- Job: covers the shut blades of kitchen scissors in a drawer, and guards fingers from edges and tips.
- Datum: pivot axis and the plane where the blades meet.
- Blades: tips 99 mm ahead of the pivot, edges from 14 mm ahead. Half width 12.4 mm at the pivot and 8 mm at 64 mm ahead. Each is 2.4 mm thick.
- Pivot head, on one side only: 11 mm across, 3.4 to 6 mm from the plane. Under it is a 12.5 mm washer, up to 3 mm from the plane.
- Other side: a 6.5 mm rivet end, up to 3.3 mm from the plane.
- The handles begin 32 mm behind the pivot.
- It goes on either way up, stays on when shaken and comes off with a straight pull, 5 to 15 N wanted.
- Dishwasher, 70 °C; food contact.
- 300,000 a year.

Something has to hold the cover that doesn't depend on a tight sleeve, and the pivot head offers it. A notch with an 11.2 mm seat and a 10.6 mm entry snaps round the 11 mm head. Both broad walls have the notch, so either side can face up.

Polypropylene takes the repeated bending. The broad walls thin from about 1.2 mm at the nose to 0.8 mm at the notch, so that the lips give by 0.2 mm a side. The pull is an estimated 8 to 13 N, within the 5 to 15 N wanted. With a 10.4 mm entry the lips would have to give by 0.3 mm a side, and the pull would be 12 to 19 N, up to 4 N too much.

It is injection moulded over a core that is drawn out through the mouth, so the inside tapers toward the nose. Four thin ribs inside, ramped at the mouth, centre the blades to within 0.3 mm and keep the lips level with the head. The seat stops the tips about 0.6 mm short of the closed end.

The model, in CadQuery:

```python
"""Sheath."""

import cadquery as cq

BLADE_T = 2.4
HEAD_D = 11
SHEATH_SIDE = [(10, 15.9), (-64, 12.6), (-101, 4.7)]  # x, half width: past the mouth, shoulder, nose
SHOULDER_R, NOSE_R, RIM_R = 360, 4.5, 2
SHEATH_H, SHEATH_WALL = 9.1, 1.2  # the height at the seat, and the wall of the narrow sides and the nose
SHEATH_TAPER, SIDE_DRAFT = 0.55, 2
LIP_T, CORE_TAPER = 0.8, 0.8  # the broad walls thin toward the notch, so that its lips give
MOUTH = [(4, 0), (8, -40), (30, -40), (30, 40), (8, 40)]  # what lies beyond the shallow V of the mouth
SEAT_D, ENTRY_W = HEAD_D + 0.2, HEAD_D - 0.4  # the entry snaps over the rivet's head, with about 10 N
ENTRY_X, LEAD_R = 3.5, 1  # where the entry is narrowest, and the radius of its lips
GUIDE_Y, GUIDE_W, GUIDE_RAMP = 8, 0.6, 3  # ribs inside keep the lips above the washer and on the head
GUIDE_PLAY = (0.3, 0.1)  # over each blade, at the mouth and at the nose


def sleeve(inset=0, top_inset=0, taper=SHEATH_TAPER):
    """The sheath's outside, or with insets the room inside it; both run past the mouth."""
    (mouth, wide), (shoulder, mid), (nose, narrow) = SHEATH_SIDE
    side = [(mouth, wide - inset), (shoulder, mid - inset), (nose + inset, narrow - 0.8 * inset)]
    corners = [cq.Vector(x, y) for x, y in side] + [cq.Vector(x, -y) for x, y in side[::-1]]
    outline = cq.Face.makeFromWires(cq.Wire.makePolygon(corners, close=True))
    outline = outline.fillet2D(SHOULDER_R, [v for v in outline.Vertices() if abs(v.X - shoulder) < 0.01])
    outline = outline.fillet2D(NOSE_R - inset, [v for v in outline.Vertices() if v.X < nose + inset + 0.01])
    above = (
        cq.Workplane("XY")
        .box(300, 100, 10, centered=(True, True, False))
        .rotate((0, 0, 0), (0, 1, 0), -taper)
        .translate((0, 0, SHEATH_H / 2 - top_inset))
    )
    return (
        cq.Workplane("XY")
        .add(outline.outerWire())
        .toPending()
        .extrude(SHEATH_H / 2 + 0.5, taper=SIDE_DRAFT)
        .cut(above)
        .faces(">Z")
        .edges("not >X")
        .fillet(RIM_R - inset)
        .mirror("XY", union=True)
    )


def hollow():
    """The room for the blades: the sleeve's inside, less four guide ribs that are ramped at the mouth."""
    mouth, nose = MOUTH[0][0], SHEATH_SIDE[-1][0]
    front, back = (BLADE_T + play for play in GUIDE_PLAY)
    ribs = (
        cq.Workplane("XZ")
        .workplane(offset=GUIDE_Y)
        .polyline([
            (nose, back),
            (mouth - GUIDE_RAMP, front),
            (mouth + GUIDE_RAMP / 2, SHEATH_H / 2),
            (nose, SHEATH_H / 2),
        ])
        .close()
        .extrude(GUIDE_W / 2, both=True)
        .mirror("XZ", union=True)
        .mirror("XY", union=True)
    )
    return sleeve(SHEATH_WALL, LIP_T, CORE_TAPER).cut(ribs)


def mouth_cut():
    """The raked mouth and the keyhole notch, through both broad walls."""
    far = ENTRY_W - SEAT_D / 2
    entry = (
        cq.Workplane("XY")
        .polyline([(0, -SEAT_D / 2), (2 * ENTRY_X, -far), (2 * ENTRY_X, far), (0, SEAT_D / 2)])
        .close()
        .extrude(SHEATH_H, both=True)
    )
    seat = cq.Workplane("XY").circle(SEAT_D / 2).extrude(SHEATH_H, both=True)
    lips = cq.selectors.BoxSelector((0, -ENTRY_W / 2, -SHEATH_H), (2 * ENTRY_X, ENTRY_W / 2, SHEATH_H))
    return (
        cq.Workplane("XY")
        .polyline(MOUTH)
        .close()
        .extrude(SHEATH_H, both=True)
        .union(entry)
        .union(seat)
        .edges("|Z")
        .edges(lips)
        .fillet(LEAD_R)
    )


result = sleeve().cut(hollow()).cut(mouth_cut())
```
